- Closes the front of a 16 mm air cylinder and guides its 5.96 mm rod. 10 bar, 6,000 a year.
- Datum: a shoulder in the housing, where an 18 mm seat steps down to 17 mm, so it is 0.5 mm wide.
- A retaining washer lies 8.7 mm in front of the shoulder and backs the rod seal. Air pushes guide and washer forward with 226 N.
- Behind the shoulder the hole is 17 mm wide for 5 mm, then 16 mm. Air enters from the side, 2.5 mm behind the shoulder, and must reach the piston.
- The piston's parts come within 8.3 mm of the shoulder.
- It holds a wrapped bush 6 x 8 x 10, a rod seal 6 x 11 x 3.6 at the front, and an O-ring 15 x 1.5.

The bush is 10 mm long and the seal needs 4 mm, too much for the 8.7 mm between washer and shoulder. So the guide has a nose that reaches 7 mm into the cylinder, 1.3 mm short of the piston's parts. At 13 mm across it leaves a ring at least 1.5 mm wide for the incoming air and 2.5 mm of wall round the bush.

The spigot is 17.95 mm for the 18 mm seat. Its groove, 15.6 mm across, leaves 1.2 mm for a 1.5 mm cord, a squeeze of 20 %. The edge that meets the shoulder is broken by only 0.1 mm, because a normal chamfer would use up most of the 0.5 mm step.

The guide is turned from aluminium 6061-T6 and anodised. Spigot, groove and bush seat share one chucking, so the rod runs true to the bore; the seal's seat follows in a second.

CAD program (CadQuery, mm):

```python
"""Rod guide. z runs from its front face, which lies on the washer, into the cylinder; the housing's shoulder is at z = 8.7."""

import cadquery as cq

LEAD = 0.3  # chamfer at the mouth of a hole
GLAND_D = 18  # the guide's seat in the housing
SPIGOT_FIT_D = GLAND_D - 0.05
O_GROOVE_D = 15.6
O_GROOVE_W = 2
GUIDE_L = 8.7
GUIDE_NOSE_D = 13
GUIDE_NOSE_L = 7
GUIDE_GROOVE_Z = 5.2
GUIDE_CLEAR_D = 6.4
GUIDE_EDGE = 0.1  # kept small, since the guide stops on a narrow shoulder
ROD_SEAL_D = 11
ROD_SEAL_ROOM = 4
BUSH_D = 8  # as fitted: a wrapped bush is sold oversize and takes its size from the H7 seat
BUSH_L = 10

groove = (
    cq.Workplane("XY", origin=(0, 0, GUIDE_GROOVE_Z))
    .circle(GLAND_D / 2)
    .circle(O_GROOVE_D / 2)
    .extrude(O_GROOVE_W)
)

guide = (
    cq.Workplane("XY")
    .circle(SPIGOT_FIT_D / 2)
    .extrude(GUIDE_L)
    .faces(">Z").edges().chamfer(GUIDE_EDGE)
    .faces(">Z").workplane()
    .circle(GUIDE_NOSE_D / 2)
    .extrude(GUIDE_NOSE_L)
    .cut(groove)
    .faces(">Z").workplane().hole(GUIDE_CLEAR_D)
    .faces("<Z").workplane().hole(ROD_SEAL_D, ROD_SEAL_ROOM)
    .faces(">Z").workplane().hole(BUSH_D, BUSH_L)
    # the nose's rim and the mouth of the bush's seat
    .faces(">Z").edges().chamfer(LEAD)
    # the mouth of the rod seal's room
    .faces("<Z").edges(cq.selectors.RadiusNthSelector(0)).chamfer(LEAD)
)

result = guide
```
